- Shields a bundle of cables, 28 thick, where it crosses the rear of a robot's turning column, from knocks and from things that fall or lean against it.
- Datum: the midpoint between two M6 threads in a flat upright post, 40 apart one above the other. Sideways is positive toward the cables, upward is positive.
- The post is 28 wide and ends 32 above the datum.
- The post's face looks to the rear. The bundle passes about 65 to the side and 15 up, 77 forward of that face, on the post's side of it.
- A wall begins 137 to the side, and a shelf lies 76 below.
- A spring can swings overhead and needs everything above 90 free.
- Someone may push on it with 50 N.
- Weld spatter and dust. 1,000 a year.

The bundle only needs a screen behind it, and the post already offers a flat face. So the cover is one flat plate without bends, laser cut from 2 mm DC01 and painted.

It reaches from -12 to 133 mm sideways, which leaves 4 mm to the wall. Upward it goes from about -31 to 55 mm. The bundle lies between 1 and 29 mm, so it is covered with 26 mm or more to spare above and below, and the swinging can stays 35 mm clear. The 45 mm left open above the shelf let dirt fall out.

The plate hangs 119 mm beyond the post. A push of 50 N at its free edge bends it 50 × 119³ / (3 × 210,000 × 57) = 2.3 mm, and the cables are 63 mm away, so 2 mm of thickness is enough.

Two 6.6 mm holes take M6 screws and keep it from turning. The corners are rounded to 4 mm for hands and sleeves.

The model, in CadQuery:

```python
"""Rear cover. The origin is the brief's datum, on the post's face; X points toward the cables, Y down and Z to the rear, away from the post."""

import cadquery as cq

CLEAR = {3: 3.2, 4: 4.5, 5: 5.5, 6: 6.6, 8: 9, 10: 11, 12: 13.5, 16: 17.5}
REAR_COVER_SCREWS = ((0, -20), (0, 20))

thickness = 2
radius = 4
outline = [(-12, -55), (133, -55), (133, 30), (-12, 32)]

screw_holes = (
    cq.Workplane("XY")
    .pushPoints(REAR_COVER_SCREWS)
    .circle(CLEAR[6] / 2)
    .extrude(thickness)
)

result = (
    cq.Workplane("XY")
    .polyline(outline)
    .close()
    .extrude(thickness)
    .edges("|Z")
    .fillet(radius)
    .cut(screw_holes)
)
```
